The thumb presses this part to throw off a pipette tip: 25 N at most, 5.5 mm down, sprung back. Sizes are in mm; z is up from the handle's foot, x back from the plunger's axis.

- Neck: radius 12.3, flat behind at x 10.8. Its top slopes down 9° backward from z 117.6 on the axis. The thumb works behind it.
- Ledge, z 96 to 98.5: opening 9 wide, from x 11 to a 6.2 radius about x 11. Its underside must stop the return. Below, the cavity's radius is 6.45 about x 11.
- Carrier: down-stop on two webs at z 40, y ± 4; floor z 8 to 10.2, with a 5 hole at x 14.
- Spring on that floor: 5 inside, 6 outside, 2.5 to 3.3 N.
- Sleeve: eye at x 14, z 2.5 to 7.5, bore 3.8, opening to 3.9 at the top. It is driven down, and pulls off by hand.

Fitted from above. Autoclaved at 121 °C; 20,000 a year.

Thumb, spring and sleeve sit one below the other, so a single moulding can join them over more than 110 mm. I use PP-GF30: PP for the steam, glass for stiffness in a long, thin part.

The pad wraps the neck's round sides with 0.2 mm of play. Below it runs a bar 8.6 mm wide, hollowed to 1.8 mm walls, thinning to 1.1 mm at the pocket's two rear corners, with cross ribs. It ends at z 45.5, 5.5 mm above the webs, which sets the travel. A 4.6 mm rod carries on through the spring and the carrier's floor.

Two latches in the bar's sides stop under the ledge. They are 16 mm long and 1.3 mm thick, and bend in 0.9 mm on the way through: 1.5 x 1.3 x 0.9 / 16² = 0.7% strain.

The rod's shoulder drives the sleeve's eye over about 3.7 mm², so 25 N gives 7 MPa. Under it a split 3.6 mm pin with ramped barbs only holds the sleeve up, and lets it go at a firm pull. Slits, latches and barbs all lie open front to back, so two mould halves form them without slides.

The part in CadQuery (millimetres):

```python
"""Ejector pusher. Thumb pad, channel bar, spring rod and split pin, at the handle's heights. Two latches in the bar butt under the handle's ledge."""

from math import asin, cos, radians, sin, sqrt, tan
import cadquery as cq

DRAFT = 0.5
PLAY = 0.2  # a side, between mouldings that slide
FIT = 0.1  # a side, between mouldings that sit
ACROSS = 15  # more than half the handle's width
TIP_PUSH = 4
FOOT = 100
FRONT_R = 12.3
BACK_X = 11
LEDGE_Z, TOP_Z, SLOPE, NECK_FLAT = 98.5, 117.6, 9, 10.8
WALL = 2.5
CARRIER_Z = 8
WEB_Z = 40
NOSE_LEAD = 2
TIP_SEAT = NOSE_LEAD + 5
SLEEVE_Z = 8.5
FLANGE_Z = FOOT + CARRIER_Z
SLEEVE_TOP = FLANGE_Z - 0.5
TIP_GAP = SLEEVE_Z - TIP_SEAT
EJECT = TIP_GAP + TIP_PUSH
PAD_Z, PAD_X, PAD_END_X, PAD_END_R, PAD_DROP = 110.8, 7.8, 26.2, 7, 0.4
BAR_X, BAR_W, BAR_R = NECK_FLAT + 2 * PLAY, 8.6, 6
BAR_Z, BAR_WALL, PUSH_X, PUSH_D = WEB_Z + EJECT, 1.8, 14, 4.6
LATCH_Z, LATCH_L, LATCH_T, LATCH_BARB, LATCH_LEAD, LATCH_GAP = LEDGE_Z - WALL, 16, 1.3, 1.1, 6, 1.3
PIN_D, PIN_BARB, PIN_RAMP, PIN_TIP, PIN_SLIT, SLIT_L = 3.6, 0.4, 55, 2.2, 1.4, 9.5
LUG_H = 5


def top(x):
    """The height of the handle's sloping top."""
    return TOP_Z - x * tan(radians(SLOPE))


def egg(plane, front_r, back_r, back_x):
    """Two circles on the x axis, joined by their tangents."""
    a = asin((front_r - back_r) / back_x)
    p, q = (front_r * sin(a), front_r * cos(a)), (back_x + back_r * sin(a), back_r * cos(a))
    return (
        plane.moveTo(p[0], -p[1])
        .threePointArc((-front_r, 0), p)
        .lineTo(*q)
        .threePointArc((back_x + back_r, 0), (q[0], -q[1]))
        .close()
    )


def bar_section(plane):
    """The pusher's bar: flat toward the neck, round behind."""
    y = BAR_W / 2
    x = BACK_X + sqrt(BAR_R**2 - y**2)
    return (
        plane.moveTo(BAR_X, -y)
        .lineTo(x, -y)
        .threePointArc((BACK_X + BAR_R, 0), (x, y))
        .lineTo(BAR_X, y)
        .close()
    )


def neck_room():
    """The neck with its play, round which the thumb pad wraps."""
    room_r = FRONT_R + PLAY
    y = sqrt(room_r**2 - BAR_X**2)
    return cq.Workplane("XY").moveTo(BAR_X, y).threePointArc((-room_r, 0), (BAR_X, -y)).close().extrude(TOP_Z)


far_x, flank, root_z = PAD_END_X + 1, BAR_W / 2, LATCH_Z - LATCH_L
rib_z = (BAR_Z, (BAR_Z + root_z - BAR_WALL) / 2, root_z - BAR_WALL, LATCH_Z + LATCH_GAP, PAD_Z + BAR_WALL)
r, shoulder_z, slope = PIN_D / 2, SLEEVE_TOP - FOOT, tan(radians(PIN_RAMP))
crest_z, tip_z = shoulder_z - LUG_H - (PIN_BARB - FIT) / slope, shoulder_z - LUG_H - PIN_TIP

outline = egg(cq.Workplane("XY", origin=(0, 0, LEDGE_Z)), FRONT_R, PAD_END_R, PAD_END_X - PAD_END_R)
pusher = (
    cq.Workplane("XZ")
    .polyline([(PAD_X, PAD_Z), (far_x, PAD_Z + 0.3), (far_x, top(far_x) - PAD_DROP), (PAD_X, top(PAD_X) - PAD_DROP)])
    .close()
    .extrude(ACROSS, both=True)
    .intersect(outline.extrude(TOP_Z))
    .faces(">X")
    .edges("not |Z")
    .fillet(0.8)
    .cut(neck_room())
    .union(bar_section(cq.Workplane("XY", origin=(0, 0, BAR_Z))).extrude(PAD_Z + 1 - BAR_Z))
)

for k in (0, 1, 3):
    height = rib_z[k + 1] - rib_z[k] - BAR_WALL
    pocket = cq.Sketch().rect(height, BAR_W - 2 * BAR_WALL).vertices().fillet(0.6)
    pusher = pusher.cut(
        cq.Workplane("ZY", origin=(BACK_X + BAR_R - BAR_WALL, 0, rib_z[k] + BAR_WALL + height / 2))
        .placeSketch(pocket)
        .extrude(BAR_R, taper=-2 * DRAFT)
    )

# the slits that free the latches
slit_y = flank - LATCH_T - LATCH_GAP / 2
slit = (
    cq.Workplane("YZ", origin=(BAR_X, slit_y, (root_z + LATCH_Z + LATCH_GAP) / 2))
    .rect(LATCH_GAP, LATCH_L + LATCH_GAP)
    .extrude(BAR_R)
    .edges("|X")
    .fillet(0.6)
    .union(
        cq.Workplane("XY")
        .box(BAR_R, flank, LATCH_GAP, centered=False)
        .translate((BAR_X, slit_y, LATCH_Z))
    )
)
pusher = pusher.cut(slit).cut(slit.mirror("XZ"))

barb = (
    cq.Workplane("YZ", origin=(BAR_X, 0, 0))
    .polyline([(flank, LATCH_Z - LATCH_LEAD), (flank + LATCH_BARB, LATCH_Z - 1), (flank + LATCH_BARB, LATCH_Z), (flank, LATCH_Z)])
    .close()
    .extrude(PUSH_X - BAR_X)
)
pusher = pusher.union(barb).union(barb.mirror("XZ"))

pusher = pusher.union(
    cq.Workplane("XY", origin=(PUSH_X, 0, shoulder_z)).circle(PUSH_D / 2).extrude(BAR_Z - shoulder_z)
).union(
    cq.Workplane("XY", origin=(PUSH_X, 0, crest_z)).circle(r).extrude(shoulder_z - crest_z)
)

for y in (-PIN_BARB, PIN_BARB):  # ramped barbs, off which the sleeve pulls by hand
    ramp_z = crest_z + 2 * PIN_BARB / slope
    pusher = pusher.union(
        cq.Workplane("XZ", origin=(PUSH_X, y, 0))
        .polyline([(0, tip_z), (r - 2 * PIN_BARB, tip_z), (r, crest_z), (r - 2 * PIN_BARB, ramp_z), (0, ramp_z)])
        .close()
        .revolve(360, (0, 0, 0), (0, 1, 0))
    )

pusher = pusher.cut(
    cq.Workplane("YZ", origin=(PUSH_X, 0, 0)).slot2D(2 * SLIT_L, PIN_SLIT, 90).extrude(PUSH_D, both=True)
)

result = pusher
```
